We need the lid of a pocket quadcopter, which also forms the air inlets of its four fans. Datum: centre of the craft's underside, X forward, Z up, mm.

It drops into an opening of 97.2 x 69.9 with R16.6 corners, onto a seat at Z 9.6. Side panels limit it to Y ±34.4 over the middle 33. Ducts of 31.4 bore end at the seat, at (±32, ±18.35); the fans reach Z 11.5. Six M1.4 x 4 screws, heads 2.5 x 0.5, stand at (±40.6, 0) and (±16.5, ±33.1) and need 2.8 of thread below the seat. The battery, 29.6 x 64.4 with R4 corners, tops out at Z 10.8 and needs 0.5 to swell below a 0.1 film. A rubber camera holder wants a face at Z 11.4 over X 43.9 to 47, Y ±2.6. Liners press up at (±32, 0), Z 9.6.

Stay below Z 13. It rides in pockets with keys. 20,000 a year.

The battery sets the lid's height: 10.8 + 0.5 + 0.1 puts the underside at Z 11.4, and a 0.6 mm skin ends at Z 12. Milled and anodised 6061-T6 keeps that skin stiff and resists keys.

Round the edge, the ducts and the screws the lid keeps more depth, down to the seat at Z 9.6. Pockets between them save mass, clear the battery and give the camera holder its face. At (±32, 0) the metal stays full depth to meet the liners.

Each inlet flares with a 1.5 mm radius toward 34.4 mm. At the case corners the ring is only 0.85 mm wide, so the flare runs out at the edge there. Webs across the ducts hold these rings until the last cut.

Screw seats at Z 10.8 leave 1.2 mm of metal under the heads and 2.8 mm of screw for the thread. The four side seats are notches open to the edge, because the screws stand so close to it. Play in the opening is 0.05 mm a side.

CAD program (FreeCAD, mm):

```python
"""Upper shell."""

import math

import FreeCAD as App
import Part
from FreeCAD import Vector

LENGTH, WIDTH, HEIGHT = 98.5, 71.2, 12
FAN_X = 32
CORNER_R = LENGTH / 2 - FAN_X
FAN_Y = WIDTH / 2 - CORNER_R
BORE_R, INLET_R = 15.7, 1.5
SEAM_Z = 9.6
LID_T = HEIGHT - SEAM_Z
RIM_W = 0.65  # the wall round the lid
LID_PLAY, LID_SKIN, LID_BREAK = 0.05, 0.6, 0.2
LID_RING_R, LID_POCKET_X, LID_POCKET_R = 16.8, 26, 1.6
LID_RIM, LID_BOSS_R = 0.7, 2.1
DUCTS = {"front left": (1, 1, 240), "front right": (1, -1, 120), "rear right": (-1, -1, 60), "rear left": (-1, 1, 300)}
CLEAR_D = 1.6
POST_X = 40.6
SIDE_SCREW_X, SIDE_SCREW_Y = 16.5, 33.1
SEAT_D, SEAT_Z = 3, 10.8
POSTS = [(POST_X, 0), (-POST_X, 0)]
SIDE_SCREWS = [(sx * SIDE_SCREW_X, sy * SIDE_SCREW_Y) for sx, sy, _ in DUCTS.values()]
INSERT_L = 33
INSERT_T = 1.2
LID_EDGE_Y = WIDTH / 2 - INSERT_T - LID_PLAY
X, Y, Z = Vector(1, 0, 0), Vector(0, 1, 0), Vector(0, 0, 1)
MOUNTS = {name: App.Placement(Vector(sx * FAN_X, sy * FAN_Y, 0), App.Rotation(Z, heading)) for name, (sx, sy, heading) in DUCTS.items()}


def arc(centre, start, end):
    """The shorter arc from start to end."""
    radius = (start - centre).Length
    middle = (start - centre) + (end - centre)
    middle.normalize()
    return Part.Arc(start, centre + middle * radius, end).toShape()


def line(start, end):
    return Part.LineSegment(start, end).toShape()


def rounded_box(length, width, radius, y=0):
    """A lid-thick block centred on (0, y), with rounded upright edges."""
    box = Part.makeBox(length, width, LID_T, Vector(-length / 2, y - width / 2, SEAM_Z))
    return box.makeFillet(radius, [e for e in box.Edges if e.BoundBox.ZLength > LID_T / 2])


def lid_outline():
    inset = RIM_W + LID_PLAY
    lid = rounded_box(LENGTH - 2 * inset, WIDTH - 2 * inset, CORNER_R - inset)
    for side in (1, -1):
        lid = lid.cut(rounded_box(INSERT_L + 15, 20, 8, side * (LID_EDGE_Y + 10)))
    return lid


def four_quarters(edges):
    """A pocket from the outline of its +X +Y quarter."""
    pocket = Part.Face(Part.Wire(edges)).extrude(Vector(0, 0, LID_T - LID_SKIN))
    for normal in (Y, X):
        pocket = pocket.fuse(pocket.mirror(Vector(0, 0, 0), normal)).removeSplitter()
    return pocket.translated(Vector(0, 0, SEAM_Z))


def lid_pockets():
    side_y, near_x, far_x = LID_EDGE_Y - LID_RIM, POST_X + LID_BOSS_R, LENGTH / 2 - RIM_W - LID_PLAY - LID_RIM
    boss_x, boss_y = SIDE_SCREW_X - LID_BOSS_R, SIDE_SCREW_Y - LID_BOSS_R
    r, boss_r = LID_POCKET_R, 1
    duct = Vector(FAN_X, FAN_Y, 0)
    reach = LID_RING_R + r

    def below_ring(x):
        """Centre of a corner round that touches the ring from below."""
        return Vector(x, FAN_Y - math.sqrt(reach**2 - (x - FAN_X) ** 2), 0)

    def on_ring(centre):
        """Where a corner round meets the ring."""
        return duct + (centre - duct) * (LID_RING_R / reach)

    # middle pocket
    top_y = boss_y - r
    top = Vector(FAN_X - math.sqrt(reach**2 - (top_y - FAN_Y) ** 2), top_y, 0)
    end = below_ring(LID_POCKET_X - r)
    side_start, side_end = Vector(boss_x - r, side_y, 0), Vector(boss_x, side_y - r, 0)
    boss_start, boss_end = Vector(boss_x, boss_y + boss_r, 0), Vector(boss_x + boss_r, boss_y, 0)
    middle = four_quarters([
        line(Vector(0, 0, 0), Vector(0, side_y, 0)),
        line(Vector(0, side_y, 0), side_start),
        arc(Vector(boss_x - r, side_y - r, 0), side_start, side_end),
        line(side_end, boss_start),
        arc(Vector(boss_x + boss_r, boss_y + boss_r, 0), boss_start, boss_end),
        line(boss_end, top + Y * r),
        arc(top, top + Y * r, on_ring(top)),
        arc(duct, on_ring(top), on_ring(end)),
        arc(end, on_ring(end), end + X * r),
        line(end + X * r, Vector(LID_POCKET_X, 0, 0)),
        line(Vector(LID_POCKET_X, 0, 0), Vector(0, 0, 0)),
    ])

    # end pockets
    near, far = below_ring(near_x + r), below_ring(far_x - r)
    ends = four_quarters([
        line(Vector(near_x, 0, 0), near - X * r),
        arc(near, near - X * r, on_ring(near)),
        arc(duct, on_ring(near), on_ring(far)),
        arc(far, on_ring(far), far + X * r),
        line(far + X * r, Vector(far_x, 0, 0)),
        line(Vector(far_x, 0, 0), Vector(near_x, 0, 0)),
    ])
    return [middle, ends]


def screw_notch(width, length):
    """A side screw's seat, open toward +Y."""
    r = width / 2
    round_end = Part.Arc(Vector(r, 0, 0), Vector(0, -r, 0), Vector(-r, 0, 0)).toShape()
    sides = Part.makePolygon([Vector(-r, 0, 0), Vector(-r, length, 0), Vector(r, length, 0), Vector(r, 0, 0)])
    return Part.Face(Part.Wire([round_end] + sides.Edges)).extrude(Vector(0, 0, LID_T))


pockets, notch = lid_pockets(), screw_notch(SEAT_D, 4)

flare_start, flare_end = Vector(BORE_R + INLET_R, 0, HEIGHT), Vector(BORE_R, 0, HEIGHT - INLET_R)
flare = arc(Vector(BORE_R + INLET_R, 0, HEIGHT - INLET_R), flare_start, flare_end)
profile = Part.makePolygon([flare_end, Vector(BORE_R, 0, SEAM_Z), Vector(0, 0, SEAM_Z), Vector(0, 0, HEIGHT), flare_start])
inlet = Part.Face(Part.Wire([flare] + profile.Edges)).revolve(Vector(0, 0, 0), Z, 360)

p = lid_outline()
p = p.makeChamfer(LID_BREAK, [e for e in p.Edges if abs(e.CenterOfMass.z - HEIGHT) < 0.01])
for mount in MOUNTS.values():
    p = p.cut(inlet.transformed(mount.toMatrix()))
for pocket in pockets:
    p = p.cut(pocket)
for x, y in POSTS:
    p = p.cut(Part.makeCylinder(SEAT_D / 2, LID_T, Vector(x, y, SEAT_Z)))
for x, y in SIDE_SCREWS:
    seat = App.Placement(Vector(x, y, SEAT_Z), App.Rotation(Z, 180 * (y < 0)))
    p = p.cut(notch.transformed(seat.toMatrix()))
for x, y in POSTS + SIDE_SCREWS:
    p = p.cut(Part.makeCylinder(CLEAR_D / 2, LID_T, Vector(x, y, SEAT_Z - LID_T)))

result = p
Part.show(result)
```
